A syringe pump's carriage is driven by a lead screw, but must slide free when the user squeezes a release. Design the piece that engages the screw.

All heights are from the screw's axis. The screw has an 8 mm, 30 degree trapezoidal thread of 1.058 mm lead, 0.53 mm deep, greased stainless steel. The piece moves up and down in a 12 mm bore that crosses the axis at right angles, under a cover 40.5 mm up. It is worked by a slider, 6 mm wide, running across the bore, square to the screw and parallel to the cover; the slider's underside is at 32.6 mm. A slanted slot in it takes a 3 mm cross pin, whose axis is at 35.7 mm when engaged. The slider's stop is set to leave the piece 0.12 mm short of full mesh, as running clearance. Full release lifts the pin by 1.23 mm.

Thrust along the screw is about 440 N in hard running and 500 N at stall. A bush under the screw has a floor 0.6 mm above the axis. Annual quantity is 500, plus spares, since this is expected to wear.

The bore is round, so the nut is a turned plunger, 11.96 mm across and 37 mm long. Phosphor bronze suits the greased stainless screw and wears before it does.

I tap the thread right across the blank like a whole nut, then face the foot back to 1.7 mm above the axis. That leaves an arc of about 130 degrees. Its lowest corner, 3.02 mm to the side, needs √(4² − 3.02²) − 1.7 = 0.92 mm of lift to clear the screw, and the release gives 1.23. A full half circle would need √(4² − 3.47²) = 1.99 mm.

About ten threads with 0.41 mm in mesh give 35 mm² of flank, or roughly 13 MPa at 440 N; life is to be tested.

The top is forked, 6.1 mm wide and 8 mm deep, to straddle the slider. A 2.98 mm cross hole holds the pin by a press fit in both cheeks. The top stays 0.6 mm under the cover when lifted.

The model, in build123d:

```python
"""Half nut. A round plunger with a part thread across its foot and a fork for the slider; z = 0 is 11.5 mm below the screw's axis"""

from math import radians, tan
from build123d import *

SCREW_Z = 11.5
SCREW_D = 8
MOUTH = 0.3
PIN_HOLE = 2.98
NUT_D = 11.96
NUT_LOW = SCREW_Z + 1.7
NUT_TOP = 50.2
NUT_LEAD_IN = 0.5
FORK_Z = 42.2
CHANNEL_W = 6.1
CAM_Z = 47.2
UP, DOWN = (Align.CENTER, Align.CENTER, Align.MIN), (Align.CENTER, Align.CENTER, Align.MAX)
RIGHT = (1, 0, 0)


def facing(at, way):
    return Location(Plane(at, z_dir=way))


def holes(spots, way, d, depth, point=False, mouth=0):
    """Holes from spots on a face that looks toward way, with the drill's point and a lead-in."""
    with Locations(*[facing(at, way) for at in spots]):
        Cylinder(d / 2, depth, align=DOWN, mode=Mode.SUBTRACT)
        if mouth:
            Cone(d / 2, d / 2 + mouth, mouth, align=DOWN, mode=Mode.SUBTRACT)
        if point:
            with Locations((0, 0, -depth)):
                Cone(0, d / 2, d / 2 / tan(radians(70)), align=DOWN, mode=Mode.SUBTRACT)


with BuildPart() as nut:
    with Locations((0, 0, NUT_LOW)):
        Cylinder(NUT_D / 2, NUT_TOP - NUT_LOW, align=UP)
    chamfer(nut.edges().group_by(Axis.Z)[-1], MOUTH)
    chamfer(nut.edges().group_by(Axis.Z)[0], NUT_LEAD_IN)
    holes([(NUT_D / 2, 0, SCREW_Z)], RIGHT, SCREW_D, NUT_D)
    holes([(NUT_D / 2, 0, CAM_Z)], RIGHT, PIN_HOLE, NUT_D)
    with Locations((0, 0, FORK_Z)):
        Box(CHANNEL_W, NUT_D, NUT_TOP - FORK_Z, align=UP, mode=Mode.SUBTRACT)

result = nut.part
```
